A million small contactors a year need a front cover. Datum, mm: x back from its face, y left from the middle, z up from mid-height.

- Housing: front x 1, flanks y ±22.5 with seats 0.7 deep; catch notches 0.6 deeper at x 9 to 10.7, |z| 4.5 to 7.4.
- Housing fins: forward to x 0 beyond |z| 23.55; between them, bays centred on the screws, at least 7.6 wide.
- Screws: y 17.4, 8.7, 0, −8.7 at z ±16.8; y −17.4 at z ±17.6. Heads 5.6 across. Stop their saddles, 6.8 high, at x 6.
- Hold down an insulating insert ending at x 1.
- Indicator sweeps y −12.2 to −3.3, z ±2.5.
- Hook openings (y, z, width x height): 17.4, 8.1 and −8.7, 8.1, 3.7 x 2.8; 0, 7.6, 4.2 x 2.5; 8.7, −8.1 and −8.7, −8.1, 3 x 3.5; 1.5, −7.6, 3.7 x 2.5.
- Suppressor openings: y −20.5 to −18.5, |z| 10.2 to 12.6; y −21.7 to −17.5, |z| 4.5 to 5.8.
- Keep fingers off live plates at x 11; flame-retardant.

Snapping on without screws decides the material. Unfilled PA6 V0 flexes further than a glass-filled grade, and injection moulding forms the tabs, tubes and openings in one shot.

Each side tab is 0.7 mm thick and ends in two prongs, each with a catch 0.6 mm high. The near edge of the catch crest is 8.1 mm from the plate, so snapping in strains the root by 1.5 x 0.7 x 0.6 / 8.1² = 1.0%. The catch faces lean 12 degrees, which wedges the joint tight.

The plate is 1 mm thick. Ten tubes reach back to x 6. Their 6.2 mm bores let the screw heads in but stop the wider saddles. Beyond each tube a guard 0.8 mm thick runs back to x 7.2 and narrows the wire opening against a finger.

The indicator window spans y −12.7 to −3 and z ±3, which leaves at least 0.3 mm round the moving flag. A marker field is sunk 0.25 mm into the face.

The model, in build123d:

```python
"""Cover."""

from math import radians, tan
from build123d import *

WIDTH = 45
SIDE = WIDTH / 2
DRAFT = 0.5
PITCH = 8.7
MAIN_Y, AUX_Y, COIL_Y = (2 * PITCH, PITCH, 0), -PITCH, -2 * PITCH
POLE_Y = (*MAIN_Y, AUX_Y)
BAY_Y = (*POLE_Y, COIL_Y)
SCREW_Z, COIL_SCREW_Z = 16.8, 17.6
SCREWS = [*((y, SCREW_Z) for y in POLE_Y), (COIL_Y, COIL_SCREW_Z)]
COVER_T = 1
COVER_Z = 23.4
TUBE_D, TUBE_BORE, TUBE_X, SKIRT_X = 7.5, 6.2, 6, 7.2
TAB_X, TAB_Z, TAB_T, TAB_R, NOTCH_X, NOTCH_Z = 11, 8.4, 0.7, 1.1, 8.5, 3.7
CATCH_X, CATCH_Z, CATCH = (9, 10.5), (4.7, 7.2), 0.6
CATCH_LEAN = tan(radians(12))  # the catches wedge the joint tight and lock by friction
WINDOW_Y, WINDOW_Z = (-12.7, -3), 3
MARKER_Y, MARKER_Z = (2.5, 20.7), 3.9
HOOK_WINDOWS = [(2 * PITCH, 8.1, 3.7, 2.8), (0, 7.6, 4.2, 2.5), (AUX_Y, 8.1, 3.7, 2.8),
                (PITCH, -8.1, 3, 3.5), (1.5, -7.6, 3.7, 2.5), (AUX_Y, -8.1, 3, 3.5)]  # y, z, width, height
PROBE_Y, PROBE_Z, SLIT_Y, SLIT_Z = (-20.5, -18.5), (10.2, 12.6), (-21.7, -17.5), (4.5, 5.8)


def about(middle, size):
    return middle - size / 2, middle + size / 2


def boss(x, y, z, draft=DRAFT, radius=0, mode=Mode.ADD):
    """Extrudes the rectangle y by z from x[0] to x[1], narrowing by the draft."""
    with BuildSketch(Plane((x[0], sum(y) / 2, sum(z) / 2), x_dir=(0, 1, 0), z_dir=(x[1] - x[0], 0, 0))) as outline:
        Rectangle(abs(y[1] - y[0]), abs(z[1] - z[0]))
        if radius:
            fillet(outline.vertices(), radius)
    extrude(outline.sketch, abs(x[1] - x[0]), taper=draft, mode=mode)


def pocket(x, y, z, draft=DRAFT, radius=0):
    boss(x, y, z, draft, radius, Mode.SUBTRACT)


def profile(*corners):
    """A face through corners (u, v), rounded where one is given as (u, v, radius)."""
    with BuildSketch() as outline:
        Polygon(*[c[:2] for c in corners], align=None)
        for u, v, radius in (c for c in corners if len(c) == 3):
            fillet(outline.vertices().sort_by_distance((u, v, 0))[0], radius)
    return outline.sketch


def tab_outline(grow=0):
    """The cover's notched side tab; grown, its seat in the housing."""
    x, z, notch_x, notch_z = TAB_X + grow, TAB_Z + grow, NOTCH_X + grow, NOTCH_Z - 2 * grow
    return profile((0, -z), (x, -z, TAB_R + grow), (x, -notch_z), (notch_x, -notch_z + grow),
                   (notch_x, notch_z - grow), (x, notch_z), (x, z, TAB_R + grow), (0, z))


def catch_outline(side, lean, grow=0):
    """The ramped catch inside a tab; grown, its notch in the housing, which stays blind to keep the live contacts shut in."""
    (heel, toe), root, crest = CATCH_X, side * (SIDE - TAB_T), side * (SIDE - TAB_T - CATCH)
    return profile((heel, root), (toe + grow, root), (heel + 0.4 + grow, crest), (heel + CATCH * lean, crest))


with BuildPart() as cover:
    # Upper half: plate, finger guards and the tubes that stop an opened clamp while its screw is still in the thread
    boss((0, COVER_T), (-SIDE, SIDE), (0, COVER_Z), 0)
    for y in BAY_Y:
        boss((COVER_T, SKIRT_X), about(y, TUBE_D), (COVER_Z - 0.8, COVER_Z))
    with BuildSketch(Plane.YZ.offset(COVER_T)):
        with Locations(*SCREWS):
            Circle(TUBE_D / 2)
    extrude(amount=TUBE_X - COVER_T, taper=DRAFT)
    with BuildSketch(Plane.YZ):
        with Locations(*SCREWS):
            Circle(TUBE_BORE / 2)
    extrude(amount=TUBE_X + 1, taper=DRAFT, mode=Mode.SUBTRACT)
    # Openings for a plug-in coil suppressor
    pocket((0, COVER_T), PROBE_Y, PROBE_Z, 0)
    pocket((0, COVER_T), SLIT_Y, SLIT_Z, 0)
    mirror(about=Plane.XY)
    # Side tabs; a catch inside each prong
    for side in (-1, 1):
        with BuildSketch(Plane.XZ.offset(side * (SIDE - TAB_T))):
            add(tab_outline())
        extrude(amount=side * TAB_T)
        with BuildSketch(Plane.XY.offset(CATCH_Z[0]), Plane.XY.offset(-CATCH_Z[1])):
            add(catch_outline(side, CATCH_LEAN))
        extrude(amount=CATCH_Z[1] - CATCH_Z[0], dir=(0, 0, 1))
    # Flag window, marker field and the hook windows for an add-on block
    pocket((0, COVER_T), WINDOW_Y, (-WINDOW_Z, WINDOW_Z), 0)
    pocket((0, 0.25), MARKER_Y, (-MARKER_Z, MARKER_Z), 0)
    for y, z, wide, high in HOOK_WINDOWS:
        pocket((0, COVER_T), about(y, wide), about(z, high), 0)

result = cover.part
```
